A linear axis is open at its motor end, and a plate has to close it round the motor. The base's end face is 135 mm wide. With x from the centre and z from the machine bed, its sides slope out from x ±66.4, z 2 to x ±67.5, z 6 and rise upright to z 44; from there the outline of base and roof slopes in to x ±53, z 69 and on to x ±33.5, z 73.5. The face has M4 threads at x ±62.5, z 39.5 and at x ±59.5, z 8. The motor's flange, 60 mm square and centred at z 36, passes through the plate, and the body behind it is 62 mm square. Nuts for sensors must slide into a slot in each side of the base, at z 29, 5.8 mm high and 5.5 mm deep, with the plate in place. It carries no load, works indoors and is seen; 1,500 are needed a year.

With no load to carry, the plate only has to stay flat and look clean, so 5 mm of 6061 is enough. A laser-cut blank is milled all round and anodised.

The outline follows base and roof, but at the upright sides it is 0.5 mm narrower, so a small offset in assembly leaves no edge sticking out there. It starts 1 mm above the bed, so the plate never lifts the base. The outer edge has a 0.5 mm chamfer.

The window is 64 × 63 mm. That leaves 2 mm beside the motor's flange and 1.5 mm above and below it, and the 62 mm body also fits through. A notch 7 mm high in each side reaches in to x 60.5, past the bottom of the nut slot at x 62, so the nuts go in with the plate screwed on. Four 4.5 mm holes take the M4 screws.

The model, in build123d:

```python
"""End plate."""

from math import radians, tan
from build123d import *

axis_z = 36
base_half = 67.5
roof_z = 73.5
side_z, shoulder_angle = 44, 60
ridge_x, roof_angle = 33.5, 13
eave_r = 4
heel_z, heel_angle = 6, 15
end_half = 67
end_screws = [(side * x, z) for x, z in ((62.5, 39.5), (59.5, 8)) for side in (1, -1)]
shoulder_slope, roof_slope = tan(radians(shoulder_angle)), tan(radians(roof_angle))
eave_x = (side_z + base_half * shoulder_slope - roof_z - ridge_x * roof_slope) / (shoulder_slope - roof_slope)
eave_z = roof_z - (eave_x - ridge_x) * roof_slope
relief_depth = 1
slot_z = 29
plate_thick, plate_corner, plate_chamfer = 5, 2, 0.5
window_width, window_height, window_r = 64, 63, 5
notch_x, notch_width = 64, 7
METRIC = {3: (0.5, 3.4, 6), 4: (0.7, 4.5, 7.5), 5: (0.8, 5.5, 9.5), 6: (1, 6.6, 11)}


def across(y):
    """The cross-section at y, drawn in x and z. It faces the motor."""
    return Plane.XZ.offset(-y)


def both_sides(half):
    """A whole outline from the corners of its right half."""
    return [*half, *[(-x, z) for x, z in reversed(half)]]


def shoulder_z(x):
    return side_z + (base_half - x) * shoulder_slope


def corners_at(sketch, x, z):
    """The two corners of a symmetric sketch at -x and x."""
    return [v for v in sketch.vertices() if abs(abs(v.X) - x) < 0.01 and abs(v.Y - z) < 0.01]


def end_outline(bottom=relief_depth):
    """The right half of the plate's outline, before rounding."""
    return [(end_half - (heel_z - bottom) * tan(radians(heel_angle)), bottom), (end_half, heel_z),
            (end_half, shoulder_z(end_half)), (eave_x, eave_z), (ridge_x, roof_z)]


with BuildPart() as plate:
    with BuildSketch(across(0)) as outline:
        Polygon(*both_sides(end_outline()), align=None)
        fillet(corners_at(outline, *end_outline()[0]), plate_corner)
        fillet(corners_at(outline, eave_x, eave_z), eave_r)
        with Locations(*[(side * end_half, slot_z) for side in (1, -1)]):  # nuts slide into the T-slots here
            SlotCenterToCenter(2 * (end_half - notch_x), notch_width, mode=Mode.SUBTRACT)
    extrude(amount=plate_thick)
    chamfer(plate.faces().sort_by(Axis.Y)[0].edges(), plate_chamfer)
    with BuildSketch(across(0)):
        with Locations((0, axis_z)):
            RectangleRounded(window_width, window_height, window_r)
        with Locations(*end_screws):
            Circle(METRIC[4][1] / 2)
    extrude(amount=plate_thick, mode=Mode.SUBTRACT)

result = plate.part
```
